Four folding drone arms, 5 mm thick, are held from below by this piece. It also closes the housings of their spring catches. All positions are in mm from the centre of the frame, x forward.

- Pivots at (±42.5, ±32): a 6 mm sleeve comes in from above. Below, a disc spring of 12.5 outside diameter presses up with 600 N and must stay centred.
- Stop pins, 4 × 8, at (±33.6, ±26.4), shared with a plate above the arms; up to 500 N sideways here. Water must not collect round them.
- M3 body screws from below at (±42, ±14).
- Key access to M3 screws at (±15.25, ±15.25).
- Tips of 2.5 mm screws project 0.5 into this piece at (±22, 0) and (±29.5, ±11).
- Catch housings, 4.1 wide and 7.1 at the inner end, run from 16 to 29.4 from each pivot, at 45° towards the centre. They must stay covered.
- Each arm's tail presses down with 64 N, 16 from its pivot.
- Wet grass; 2,000 a year.

I keep this plate short, about 105 × 86 mm, because it only has to cover the arm roots and the catches. Black glass-epoxy laminate, 2.5 mm thick, is drilled and routed to shape with carbide tools, under dust extraction. The plate weighs about 25 g, 7 more than in phenolic laminate. Its four lobes back the arms where the disc springs press.

Each spring lies in a spot face 12.7 mm across and 0.3 mm deep, which centres it and leaves 2.2 mm of sheet. The 6.1 mm pivot holes have a small lead-in on top, since the plate is lowered over four sleeves at once.

The stop-pin seats are 4.1 mm wide, so they slip over the pins, and 1.7 mm deep. A 2.1 mm hole drains each one and lets a punch in. With only 1.1 mm of pin bearing, 500 N makes 500 / (4 × 1.1) = 114 MPa, more than the 100 MPa I allow phenolic laminate. Glass-epoxy bears about 240 MPa on edge, 2.1 times that pressure, which is why I use it. Deeper seats here would not help, since the pin reaches no further down. Thicker pins would need wider slots in the arms, which have only 2 mm left between slot and catch notch. When a pin drops to the bottom of its seat here, the plate above has the same 1.1 mm of bearing, so I ask its designer for the same sheet.

Fourteen plain 3.2 mm holes serve the body screws, the key and the screw tips. None of them breaks into a catch housing, so rollers and springs stay shut in.

The part in CadQuery (millimetres):

```python
"""Lower plate."""

import math
import cadquery as cq

PLATE_T = 2.5  # glass-epoxy laminate, which bears the stop pins' pressure
DISC_SEAT = 0.3
PIVOT_X, PIVOT_Y = 42.5, 32
SPREAD = 52  # an open arm's angle to the body; folded, it lies parallel
STOP_ORBIT, STOP_WAY = 10.5, 212  # from the front left pivot
STOP_SEAT_DEPTH = 1.7  # in both plates, which leaves the pin 0.4 of end play
STOP_LOWER_SEAT_D = 4.1  # slips over the pin, which stands snug in the middle plate
STOP_DRAIN_D = 2.1  # lets water out of the lower seat, and a punch in
M3_HOLE = 3.2
PIVOT_HOLE = 6.1  # finish-milled for the bought 6 mm sleeve
DISC_SEAT_D = 12.7  # centres the 12.5 mm DIN 2093 spring
SINK_ANGLE, LEAD_IN = 90, 0.3
INNER_POST = (42, 14)
LOCK_SCREW_MID = (22, 0)
LOCK_SCREW_SIDE = (29.5, 11)
STACK_PITCH = 30.5  # 30.5 x 30.5 M3 flight stack
HEXAGON_R = 7.5
LOBE_R = 2
BLEND_R = 3
ROOT_HALF = 9.2
ROOT_FRONT = 3
LOBE_L, LOBE_TIP_HALF = 10.5, 4.7
WAIST = (14, 21, 10)
LOWER_END = (47, 19.5, BLEND_R)
WINDOW_R = 0.9


def on_arm(u, v, angle=SPREAD):
    """Where a point of the front left arm lies in the frame, with the arm at that angle to the body."""
    turn = math.radians(angle)
    return PIVOT_X + u * math.cos(turn) - v * math.sin(turn), PIVOT_Y + u * math.sin(turn) + v * math.cos(turn)


def right(points):
    """The same points on the other side of the centre line, in reverse order."""
    return [(x, -y, *rest) for x, y, *rest in reversed(points)]


def rear(points):
    """The same points behind the stack, in reverse order."""
    return [(-x, y, *rest) for x, y, *rest in reversed(points)]


def pair(point):
    return [point, *right([point])]


def fore_and_aft(points):
    return [*points, *rear(points)]


def all_round(point):
    """A point at the front left, then at the front right, rear right and rear left."""
    return fore_and_aft(pair(point))


def blank(corners):
    """A plate with its outline through corners (x, y, radius)."""
    body = cq.Workplane("XY").polyline([(x, y) for x, y, _ in corners]).close().extrude(PLATE_T)
    for radius in sorted({r for _, _, r in corners if r}):
        spots = [cq.Vector(x, y, PLATE_T / 2) for x, y, r in corners if r == radius]
        body = (
            body.edges("|Z")
            .filter(lambda e: any((e.Center() - spot).Length < 0.01 for spot in spots))
            .fillet(radius)
        )
    return body


PIVOTS = all_round((PIVOT_X, PIVOT_Y))
STOPS = all_round(on_arm(STOP_ORBIT, 0, STOP_WAY))
INNER_POSTS = all_round(INNER_POST)
STACK = all_round((STACK_PITCH / 2, STACK_PITCH / 2))
LOCK_SCREWS = [LOCK_SCREW_MID, *pair(LOCK_SCREW_SIDE)]
LOWER_HOLES = [*INNER_POSTS, *STACK, *fore_and_aft(LOCK_SCREWS)]  # body screws, a key's way to the stack screws, room for the lock screws' tips
LOBE = [WAIST, (*on_arm(ROOT_FRONT, ROOT_HALF), BLEND_R), (*on_arm(LOBE_L, LOBE_TIP_HALF), LOBE_R),
        (*on_arm(LOBE_L, -LOBE_TIP_HALF), LOBE_R), (*on_arm(ROOT_FRONT, -ROOT_HALF), BLEND_R)]

centre_opening = cq.Workplane("XY").polygon(6, 2 * HEXAGON_R).extrude(PLATE_T).edges("|Z").fillet(WINDOW_R)
disc_seats = cq.Workplane("XY").pushPoints(PIVOTS).circle(DISC_SEAT_D / 2).extrude(DISC_SEAT)

quarter = [*LOBE, LOWER_END]
half = [*rear(quarter), *quarter]
result = (
    blank([*half, *right(half)])
    .cut(centre_opening)
    .faces(">Z").workplane(origin=(0, 0, PLATE_T))
    .pushPoints(PIVOTS)
    .cskHole(PIVOT_HOLE, PIVOT_HOLE + 2 * LEAD_IN, SINK_ANGLE)
    .cut(disc_seats)
    .faces(">Z").workplane(origin=(0, 0, PLATE_T))
    .pushPoints(STOPS)
    .cboreHole(STOP_DRAIN_D, STOP_LOWER_SEAT_D, STOP_SEAT_DEPTH)
    .faces(">Z").workplane(origin=(0, 0, PLATE_T))
    .pushPoints(LOWER_HOLES)
    .hole(M3_HOLE)
)
```
